Needed: 2,000 a year of the piece between a robot's upper-arm tube and its elbow joint. It must come off at a customer's site. Sizes are in mm from the elbow port's face, positive toward the tube; angles are from the port's index hole.

- Port: 115 outside, recess 111 across and 5.5 deep.
- Ten M4 hexagon screws already stand loose in the port on a 99 circle, the first at 18°. Head and washer are 8.4 across and 3.6 high. An open 7 mm spanner tightens them from the side.
- A radial M3 index screw comes through the port's wall at −3.
- A rubber band, 1.8 thick, closes the joint from 0 to 6.5 and must roll aside for the spanner.
- Tube: starts at 45; 108 outside, bored 102.5 for 23. Countersunk M3 holes at 0° and 180°, 11 from its end.
- Wires with plugs need 70 clear.
- Load: up to 615 Nm, bending or twisting, when the base's or shoulder's brake catches.

Since the screws are in place first, the flange has to pass over their heads. It gets ten keyholes: 9 mm holes clear the 8.4 mm washers, and a 9° twist brings the shanks into 4.5 mm slots. The flange is 5.4 mm thick and lies on a 0.1 mm shim, flush in the recess, with a radial M3 thread for the index screw.

Behind it the part narrows to an 89 mm neck, leaving a groove 5 mm wide for the 3.6 mm heads and the spanner. The neck's wall is 4 mm: 615,000 / 21,700 mm³ = 28 MPa in bending. In twisting, the M4 screws' friction without a shim holds only about 350 Nm, 265 Nm short of the hardest catch. That puts 4.8 kN on the M3 index screw, which shears at about 2 kN, and a slip of 9° then brings the heads over their holes and the elbow comes off. So the shim under the flange is a diamond-coated friction shim with the same keyholes. It goes over the heads and is twisted home before the flange, and a new one goes in each time the joint is opened. Tightened to 3 Nm, the ten screws clamp with about 37.5 kN; at the shim's friction of 0.5 that holds 37.5 × 49.5 × 0.5 = 930 Nm.

Next comes a 112 mm seat for the rubber band, then 12 mm of plain 115 mm collar, on which the band lies rolled back during tightening. From there the outside tapers to the tube's 108 mm.

A 22 mm sleeve is bonded into the tube with 0.06 mm of gap all round, and two M3 screws lock it. The narrowest bore is 81 mm.

I turn it from thick 6061-T6 tube, which saves boring out a solid bar, then mill the keyholes and anodise.

CAD program (build123d, mm):

```python
"""Upper tube end."""

import math
from functools import cache
from build123d import *

metric = {2: (0.4, 2.2, 3.8, 1.5), 2.5: (0.45, 2.7, 4.5, 2), 3: (0.5, 3.4, 5.5, 2.5), 4: (0.7, 4.5, 7, 3), 5: (0.8, 5.5, 8.5, 4), 6: (1, 6.6, 10, 5)}
draft = 1
drill_point = 140
bond = 0.06
pilot_play = 0.12
lead_in = 0.5
grease_back = 3
grease_thread = 7.5
ring_t = 1.5
friction_shim = 0.1  # diamond-coated, between the recess's floor and the flange


class MediumPort:
    r, recess, flange_r, bolt_r, boss = 57.5, 5.5, 55.5, 49.5, 7.5
    count, screw, length, spanner, head, washer, keyhole, twist = 10, 4, 14, 7, 2.8, 0.8, 9, 9
    groove, band = 5, 6.5


upper_r = 54
upper_wall = 3
tube_lap, tube_skim, tube_screw_back = 22, 0.25, 11  # bonded lap
elbow_end_len = 45


def polar(r, angle):
    return r * math.cos(math.radians(angle)), r * math.sin(math.radians(angle))


def lean(height, angle=draft):
    return height * math.tan(math.radians(angle))


def broken(corners):
    """Corners (r, z) or (r, z, chamfer) as plain points."""
    points = []
    for before, corner, after in zip(corners[-1:] + corners[:-1], corners, corners[1:] + corners[:1]):
        if len(corner) == 2:
            points.append(corner)
        else:
            for other in (before, after):
                share = corner[2] / math.dist(corner[:2], other[:2])
                points.append((corner[0] + (other[0] - corner[0]) * share, corner[1] + (other[1] - corner[1]) * share))
    return points


def half_section(corners, rounds=None):
    """The sketch of a turned shape; rounds gives radii for corners by their number."""
    with BuildSketch() as sketch:
        with BuildLine():
            Polyline(broken(corners), close=True)
        make_face()
        for k, radius in (rounds or {}).items():
            fillet(sketch.vertices().sort_by_distance(corners[k][:2])[0], radius)
    return Plane.XZ * sketch.sketch


def drill_depth(d, thread):
    return round(thread + 1.7 * metric[d][0], 2)


@cache
def drilled(d, depth, point=drill_point):
    """A blind hole from z = 0 downward, with the drill's point."""
    with BuildPart() as hole:
        revolve(half_section([(0, 0), (d / 2, 0), (d / 2, -depth), (0, -depth - lean(d / 2, 90 - point / 2))]), Axis.Z)
    return hole.part


@cache
def tapped(d, thread):
    """A blind thread from z = 0 downward, with its tapping hole."""
    with BuildPart() as hole:
        add(drilled(d - metric[d][0], drill_depth(d, thread)))
        Cylinder(d / 2, thread, align=hanging)
    return hole.part


hanging = (Align.CENTER, Align.CENTER, Align.MAX)


def spaced(count, start=0):
    return [start + 360 * k / count for k in range(count)]


def keyholes(p):
    """Slots in which the coupling screws end, each with a hole that their heads pass."""
    with BuildSketch() as slots:
        for angle in spaced(p.count, 180 / p.count):
            SlotArc(CenterArc((0, 0), p.bolt_r, angle, p.twist, mode=Mode.PRIVATE), metric[p.screw][1])
            with Locations(polar(p.bolt_r, angle + p.twist)):
                Circle(p.keyhole / 2)
    return slots.sketch


def tube_screws(r, z):
    """Two countersunk screws lock each bonded lap."""
    return [Rot(0, 0, a) * Pos(r - 0.15, 0, z) * Rot(0, 90, 0) for a in (0, 180)]


def lap_r(r, wall):
    return r - wall + tube_skim - bond


def tube_end_section(p, r, wall, length):
    """From the port's face at z = 0 toward the tube: keyhole flange, neck for the screw heads, band seat, flared collar, lap."""
    neck, lap, end = p.bolt_r - p.keyhole / 2 - 0.5, lap_r(r, wall), length + tube_lap
    collar = min(p.band + 12, length - 4)
    return [(neck - 4, friction_shim - p.recess, lead_in), (p.flange_r - pilot_play / 2, friction_shim - p.recess, lead_in), (p.flange_r - pilot_play / 2, 0), (neck, 0), (neck, p.groove), (p.r - ring_t, p.groove), (p.r - ring_t, p.band), (p.r, p.band),
            (p.r, collar), (r, length), (lap, length), (lap, end, lead_in), (lap - 4, end, lead_in), (lap - 4, p.groove + 5), (neck - 4, p.groove + 5)]


p = MediumPort
r = upper_r
wall = upper_wall
length = elbow_end_len

with BuildPart() as end:
    revolve(half_section(tube_end_section(p, r, wall, length)), Axis.Z)
    extrude(keyholes(p), -p.recess, mode=Mode.SUBTRACT)
    with Locations(*tube_screws(r, length + tube_screw_back)):
        Cylinder(1.5, 10, align=hanging, mode=Mode.SUBTRACT)
    with Locations(Pos(p.flange_r, 0, -grease_back) * Rot(0, 90, 0)):  # the index screw here takes no grease
        add(tapped(3, grease_thread), mode=Mode.SUBTRACT)

result = end.part
```
